The front edge of a cockpit upright, a box of two shaped plates 70 mm apart, has to be closed flush with the plates' edges, where people see and touch it. From its lower end that edge runs 12 mm straight, 63.4 degrees round a radius of 800 mm, 65 mm straight, 58.6 degrees round a radius of 60 mm and 136 mm straight, always curving the same way. Behind it lie seven 20 mm round spacers with M6 cross threads, at 45, 120, 339, 548, 771, 998 and 1,130 mm along the edge; the closure only ties the spacers and takes a hand's push, and 40 are needed a year.

The edge curves in one plane only, so a flat strip can be rolled to it. At 40 a year this needs no forming tool.

The strip is 2 mm 5052-H32, laser-cut with all its openings while flat. The tight bend of 60 mm stretches the outer skin by about 2 / (2 × 59) = 1.7%, which this alloy takes cold. The strip is about 1,160 mm long over its outer face.

It is 69.5 mm wide, which leaves 0.25 mm to each plate for coating and rolling error. Its outer face follows the plates' edges.

The seven screw holes are 7.5 mm for M6, wider than usual, because a rolled length never matches the spacers exactly. There is also a slot of 130 × 44 mm, centred 444 mm along. The outline and the slot have 0.3 mm chamfers against sharp edges, and the strip is powder-coated yellow.

The model, in build123d:

```python
"""Upright front strip, drawn lying on its side: x runs to the rear, y up, and z = 0 is the middle of its width.
The lower end of its outer face, from which the stations count, is at x = -533, y = 2.5."""

import math
from collections import Counter, namedtuple
from build123d import *

EDGE_BREAK, FINGER_HOLE_D = 0.3, 14  # cut edges of sheet that a hand meets, and the smallest hole that counts as such
CLEAR = {3: 3.4, 4: 4.5, 5: 5.5, 6: 6.6, 8: 9, 10: 11}
PLATE_GAP, STRIP_T, STRIP_PLAY = 2.5, 2, 0.5
UPRIGHT_W = 80
UPRIGHT_T = 5
UPRIGHT_FRONT = [(-533, PLATE_GAP, 0), (-801, 432, 800), (-492, 938, 60), (-322, 938, 0)]
UPRIGHT_FRONT_STATIONS = (45, 120, 339, 548, 771, 998, 1130)
UPRIGHT_SLOT = (444, 130, 44)  # station, length, width
Z = Vector(0, 0, 1)
CUT = Mode.SUBTRACT
Run = namedtuple("Run", "start heading length turn")


def polar(r, angle, z=0):
    return Vector(r * math.cos(math.radians(angle)), r * math.sin(math.radians(angle)), z)


def tan(angle):
    return math.tan(math.radians(angle))


def heading(v):
    return math.degrees(math.atan2(v.Y, v.X))


def course(corners, closed=False):
    """The straights and arcs of a line through (u, v, radius) corners."""
    points, count = [Vector(*c[:2]) for c in corners], len(corners)
    ways = [(points[(k + 1) % count] - p).normalized() for k, p in enumerate(points)]
    turns = [(heading(ways[k]) - heading(ways[k - 1]) + 180) % 360 - 180 for k in range(count)]
    backs = [c[2] * tan(abs(t) / 2) for c, t in zip(corners, turns)]
    runs = []
    for k in range(count if closed else count - 1):
        n = (k + 1) % count
        start, end = points[k] + ways[k] * backs[k], points[n] - ways[k] * backs[n]
        runs.append(Run(start, heading(ways[k]), (end - start).length, 0))
        if backs[n]:
            runs.append(Run(end, heading(ways[k]), corners[n][2] * math.radians(abs(turns[n])), turns[n]))
    return runs


def on_run(run, share, right=0):
    """Point and heading that share of the way along a run, moved to its right."""
    swept = run.turn * share
    chord = 2 * run.length / math.radians(run.turn) * math.sin(math.radians(swept / 2)) if run.turn else run.length * share
    return run.start + polar(chord, run.heading + swept / 2) + polar(right, run.heading + swept - 90), run.heading + swept


def station(corners, distance, right=0):
    """A frame that far along a line: x runs along it and z points to its left, out of the work."""
    for run in course(corners):
        if distance <= run.length:
            point, angle = on_run(run, distance / run.length, right)
            return Plane(point, x_dir=polar(1, angle), z_dir=polar(1, angle + 90))
        distance -= run.length


def edges_of(runs, right=0):
    ends = [[on_run(run, share, right)[0] for share in (0, 0.5, 1)] for run in runs]
    return [Edge.make_three_point_arc(*p) if run.turn else Edge.make_line(p[0], p[2]) for run, p in zip(runs, ends)]


def ribbon(corners, thickness):
    """The section of a sheet whose left face follows the corners."""
    left, right = edges_of(course(corners)), edges_of(course(corners), thickness)
    return Face(Wire([*left, Edge.make_line(left[-1] @ 1, right[-1] @ 1), *right[::-1], Edge.make_line(right[0] @ 0, left[0] @ 0)]))


Strip = namedtuple("Strip", "corners width cut_outs")


def break_edges(part, thickness):
    """Chamfers the outline and the openings of the sheet in hand, on both faces; screw holes stay square under their heads."""
    skins = [face for face in part.faces() if 2 * face.area > thickness * sum(edge.length for edge in face.edges())]
    rims = Counter(edge for face in skins for wire in face.wires() if wire.length > math.pi * FINGER_HOLE_D for edge in wire.edges())
    chamfer([edge for edge, count in rims.items() if count == 1], EDGE_BREAK)


def strip_holes(stations, m, across=(0,)):
    return [(distance, z, CLEAR[m] + 0.9, CLEAR[m] + 0.9) for distance in stations for z in across]


UPRIGHT_GAP = UPRIGHT_W - 2 * UPRIGHT_T
UPRIGHT_FRONT_STRIP = Strip(UPRIGHT_FRONT, UPRIGHT_GAP - STRIP_PLAY, [*strip_holes(UPRIGHT_FRONT_STATIONS, 6), (UPRIGHT_SLOT[0], 0, *UPRIGHT_SLOT[1:])])
sizes = UPRIGHT_FRONT_STRIP

cut_outs = [((frame := station(sizes.corners, distance)).shift_origin(frame.origin + Z * z), length, width) for distance, z, length, width in sizes.cut_outs]
with BuildPart() as part:
    extrude(ribbon(sizes.corners, STRIP_T), sizes.width / 2, dir=Z, both=True)
    for frame, length, width in (slot for slot in cut_outs if slot[1] > slot[2]):
        with BuildSketch(frame):
            SlotOverall(length, width)
        extrude(amount=4 * STRIP_T, both=True, mode=CUT)
    break_edges(part, STRIP_T)
    for frame, _, d in (hole for hole in cut_outs if hole[1] == hole[2]):
        with BuildSketch(frame):
            Circle(d / 2)
        extrude(amount=4 * STRIP_T, both=True, mode=CUT)

result = part.part
```
